Design the insulating body of a 12-way cable plug.

It enters a shrouded header: 2 x 6 pins at 2.0 mm pitch, 0.5 square, 3.3 to 4 long. The shroud is 13.6 x 6.0 inside and 4.8 deep. Its lower wall has two key grooves 0.9 wide and 0.8 deep, 6.25 each side of centre, and two catch holes 2.0 each side of centre, from 1.5 to 3.9 above the floor.

The contacts are channels 1.4 wide, 1.6 high and 7.4 long, pushed in from the rear with their bases outwards. Each base has two notches, 1.25 long, ending 1.1 behind the contact's front. The pins' centres lie 1.13 from the bases.

A tug may put 4 N on one wire. The plug is pulled by hand. It must be V-0, and we need 200,000 a year.

PA6 V0, injection moulded: nylon bends without cracking, and this body needs twelve small springs.

The body is 13.4 x 5.8, which leaves 0.1 a side in the shroud, and 8.4 long. Cavities of 1.5 x 1.7 leave walls of 0.5 between ways. Pin holes of 0.7 open into 45 degree funnels.

In each cavity's outer wall a slit frees a lance 4.2 long and 1 wide. Its two teeth drop into the contact's notches. The contact can give way by 0.1, so the lance lifts by 0.25: 1.5 x 0.75 x 0.25 / 4.2² = 1.6% strain. The hold at 4 N is to be tested.

Two keys, 0.7 wide, fit the grooves. Two ramps 0.5 high click into the catch holes; they stand on the solid bars between cavities. A rear flange, 0.5 proud at the sides and with two ears below, gives fingers a grip. The mould parts at the flange, and slides form lances and ramps.

CAD program (CadQuery, mm):

```python
"""Plug housing. x runs from the middle of its rear face to its mouth, which meets the shroud's floor at x = 8.4; z is up."""

import cadquery as cq

DRAFT = 0.5
PLAY = 0.1
PITCH, WAYS = 2, 6
PLUG_L, PLUG_W, PLUG_H, PLUG_R = 8.4, 13.4, 5.8, 0.4
FLANGE_T, FLANGE_SIDE, FLANGE_DROP, EAR_W = 1.2, 0.5, 1, 1.4
LANCE_X, LANCE_W = (2.2, 6.4), 1
CAVITY_W, CAVITY_H, CAVITY_Z, CAVITY_L, PIN_HOLE, FUNNEL = 1.5, 1.7, 1.3, 7.7, 0.7, 0.3
TOOTH, TOOTH_W, TOOTH_L, TOOTH_LAND = 0.35, 0.35, 1.05, 0.15  # two under each lance's tip
KEY, KEY_Y, RAMP, RAMP_X = 0.7, 6.25, 0.5, (4.6, 5.2, 5.4, 6.8)  # the ramps click into the shroud's wall
CAVITY_ROOF = CAVITY_Z + CAVITY_H / 2


def middle(span):
    return (span[0] + span[1]) / 2


def size(span):
    return abs(span[1] - span[0])


def about(centre, width):
    return centre - width / 2, centre + width / 2


def way(k):
    """Way k's place in two rows of six, in pitches from the middle: along y, and up."""
    return k % WAYS - (WAYS - 1) / 2, 0.5 - k // WAYS


def plug_cavities():
    """The contacts' cavities and pin holes, from the plug's rear face, round the lances' teeth"""
    cavities = (
        cq.Workplane("YZ")
        .rarray(PITCH, 2 * CAVITY_Z, WAYS, 2)
        .rect(CAVITY_W, CAVITY_H)
        .extrude(CAVITY_L)
    )
    mouths = (
        cq.Workplane("YZ")
        .rarray(PITCH, 2 * CAVITY_Z, WAYS, 2)
        .rect(CAVITY_W + 2 * PLAY, CAVITY_H + 2 * PLAY)
        .extrude(2 * PLAY, taper=30)
    )
    pin_holes = (
        cq.Workplane("YZ", origin=(CAVITY_L, 0, 0))
        .rarray(PITCH, PITCH, WAYS, 2)
        .rect(PIN_HOLE, PIN_HOLE)
        .extrude(PLUG_L - CAVITY_L - FUNNEL)
    )
    cavities = cavities.union(mouths).union(pin_holes)
    catch, tip = LANCE_X[1], CAVITY_ROOF - TOOTH
    teeth = (
        cq.Workplane("XZ")
        .polyline([(catch - TOOTH_L, CAVITY_ROOF), (catch - TOOTH_LAND, tip), (catch, tip), (catch, CAVITY_ROOF)])
        .close()
        .extrude(TOOTH_W / 2, both=True)
        .mirror("XY", union=True)
    )
    for k in range(WAYS):
        for y in about(way(k)[0] * PITCH, LANCE_W - TOOTH_W):
            cavities = cavities.cut(teeth.translate((0, y, 0)))
    return cavities


def wall_openings(side, x, width):
    """A row of blocks through the cavities' outer wall, above (1) or below (-1)"""
    return (
        cq.Workplane("XY", origin=(middle(x), 0, side * CAVITY_ROOF))
        .rarray(1, PITCH, 1, WAYS)
        .rect(size(x), width)
        .extrude(side * (PLUG_H / 2 - CAVITY_ROOF))
    )


flange = (
    cq.Workplane("YZ", origin=(0, 0, -FLANGE_DROP / 2))
    .rect(PLUG_W + 2 * FLANGE_SIDE, PLUG_H + FLANGE_DROP)
    .extrude(FLANGE_T)
    .edges("|X")
    .fillet(PLUG_R)
)
flange = flange.cut(
    cq.Workplane("YZ", origin=(0, 0, -PLUG_H / 2 - FLANGE_DROP))
    .rect(PLUG_W + 2 * (FLANGE_SIDE - EAR_W), 2 * FLANGE_DROP)
    .extrude(FLANGE_T)
)
body = (
    cq.Workplane("YZ", origin=(FLANGE_T, 0, 0))
    .placeSketch(cq.Sketch().rect(PLUG_W, PLUG_H).vertices().fillet(PLUG_R))
    .extrude(PLUG_L - FLANGE_T, taper=DRAFT)
)
plug = flange.union(body)

# Keys and locking ramps underneath
keys = (
    cq.Workplane("YZ", origin=(FLANGE_T, 0, 0))
    .pushPoints([(y, -PLUG_H / 2) for y in (-KEY_Y, KEY_Y)])
    .rect(KEY, 2 * KEY)
    .extrude(PLUG_L - 2 * FLANGE_T, taper=DRAFT)
)
plug = plug.union(keys)
ramp = (
    cq.Workplane("XZ")
    .polyline([(x, -PLUG_H / 2 - rise) for x, rise in zip(RAMP_X, (-PLAY, RAMP, RAMP, -PLAY))])
    .close()
    .extrude((PITCH - CAVITY_W) / 2, both=True)
)
for y in (-PITCH, PITCH):
    plug = plug.union(ramp.translate((0, y, 0)))

plug = plug.cut(plug_cavities())

# Funnels for the header's pins
funnels = (
    cq.Workplane("ZY", origin=(PLUG_L, 0, 0))
    .rarray(PITCH, PITCH, 2, WAYS)
    .rect(PIN_HOLE + 2 * FUNNEL, PIN_HOLE + 2 * FUNNEL)
    .extrude(FUNNEL, taper=45)
)
plug = plug.cut(funnels)

# A slit frees a lance in each cavity's outer wall, and a window lies before its teeth
slit = (CAVITY_W - LANCE_W) / 2
for side in (-1, 1):
    openings = (
        wall_openings(side, (LANCE_X[0], LANCE_X[1] + slit), CAVITY_W)
        .cut(wall_openings(side, LANCE_X, LANCE_W))
        .union(wall_openings(side, (LANCE_X[1], CAVITY_L), LANCE_W))
    )
    plug = plug.cut(openings)

result = plug
```
